In a vibratory bowl, parts up to 16 mm wide leave the inner track over the rim. They need an outer wall on the way, which catches those that hop outward.

Heights are from the bowl's seat, angles anticlockwise about its axis. The bowl's band is 3 mm thick, with an inside radius of 190.5 and its top at 177. It is cut away above the crossing floor from 260° on. That floor is 2 mm thick. Its outer edge swings from radius 190.5 at 260° to 231 at 333°, with the square of the angle travelled, while its top falls from 134.5 to 112 in the same way. At 333° the next wall takes over: inner face at radius 231 at the floor and 265 at the top, which lies at 156.

Everything is stainless, welded, wiped wet, and shaken at 120 Hz. 60 a year; our deburring drum takes 300 mm.

Both ends are given: an upright wall in line with the band, and one that leans out by 38°. Between them I let the rim swing out and drop with the same square law as the floor. The wall then leaves the band without a kink, and its twist grows steadily, so parts find no corner to catch on before 333°. Nor do they there, once the weld is dressed flush: my wall leans from the floor's top, as the next one does. From the floor's underside it would lean by only 36°, and the next wall's edge would stand 1.5 mm further in at the floor, and face the parts.

The sheet is 3 mm, like the band, so the butt weld at 260° can be dressed flush on both sides. The foot reaches down to the floor's underside, which gives the floor's edge a face to be welded to. The wall stands about 45 mm above that all along. Beside the floor's edge the foot's inner face is upright: if the lean went on down, it would run up to 1.5 mm into the floor.

It is 304 sheet, laser cut and pressed to its twist; the upright face of its foot is then ground. At the far end it stops 0.17 mm short, as a root gap for the weld. The piece is about 280 mm long, so it still fits the drum, which rounds its open top edge.

The model, in CadQuery:

```python
"""Flare."""

from math import cos, degrees, hypot, radians, sin
import cadquery as cq

ROOT_GAP = 0.17
BOWL_R, BAND_T, BAND_H = 190.5, 3, 177
RING_T = 12
FLOOR_T = 3
FLOOR_Z = RING_T + FLOOR_T
TRACK_T = 2
TRACK_PITCH = 60
TRACK_START = 260
SECTOR = 90
SECTORS = 8
JOINT_STEP = 0.5  # the inner track starts this far below the bowl floor's face
TRACK_Z = FLOOR_Z - JOINT_STEP - TRACK_T
TRACK_TOP = TRACK_Z + TRACK_T + TRACK_PITCH * SECTOR * SECTORS / 360
CROSS_END, CROSS_DROP, FLARE_FOOT, FLARE_RIM, FLARE_DROP = 333, 22.5, 231, 265, 21


def polar(radius, angle):
    return radius * cos(radians(angle)), radius * sin(radians(angle))


def spiral(start, end, section):
    """Sections for a loft round the bowl's axis; section(angle) gives the corners as (radius, height)."""
    steps = max(round((end - start) / 4), 3)
    angles = [start + (end - start) * k / steps for k in range(steps + 1)]
    return [
        cq.Wire.makePolygon([cq.Vector(*polar(r, angle), z) for r, z in section(angle)], close=True)
        for angle in angles
    ]


def short_of(angle, radius):
    """Where a length of track ends that butts on the next one at angle."""
    return angle - degrees(ROOT_GAP / radius)


def flare(angle):
    """How far the top turn has swung out over the band: 0 where it leaves, 1 at the flare's tip."""
    return ((angle - TRACK_START) / (CROSS_END - TRACK_START)) ** 2


def crossover_z(angle):
    return TRACK_TOP - CROSS_DROP * flare(angle)


def leaning_wall(foot, low, rim, high):
    """The section of a wall of the band's thickness whose inner face runs from (foot, low) to (rim, high)."""
    across = BAND_T * hypot(rim - foot, high - low) / (high - low)
    return [(foot, low), (foot + across, low), (rim + across, high), (rim, high)]


def flare_section(a):
    """The inner face leans from the floor's top; below that it stands upright along the floor's edge."""
    foot = BOWL_R + (FLARE_FOOT - BOWL_R) * flare(a)
    rim = BOWL_R + (FLARE_RIM - BOWL_R) * flare(a)
    floor, high = crossover_z(a), BAND_H - FLARE_DROP * flare(a)
    low = floor - TRACK_T
    lean = (rim - foot) / (high - floor)
    _, *others = leaning_wall(foot - TRACK_T * lean, low, rim, high)
    return [(foot, low), *others, (foot, floor)]


part = cq.Solid.makeLoft(spiral(TRACK_START, short_of(CROSS_END, FLARE_FOOT), flare_section))

result = cq.Workplane(obj=part)
```
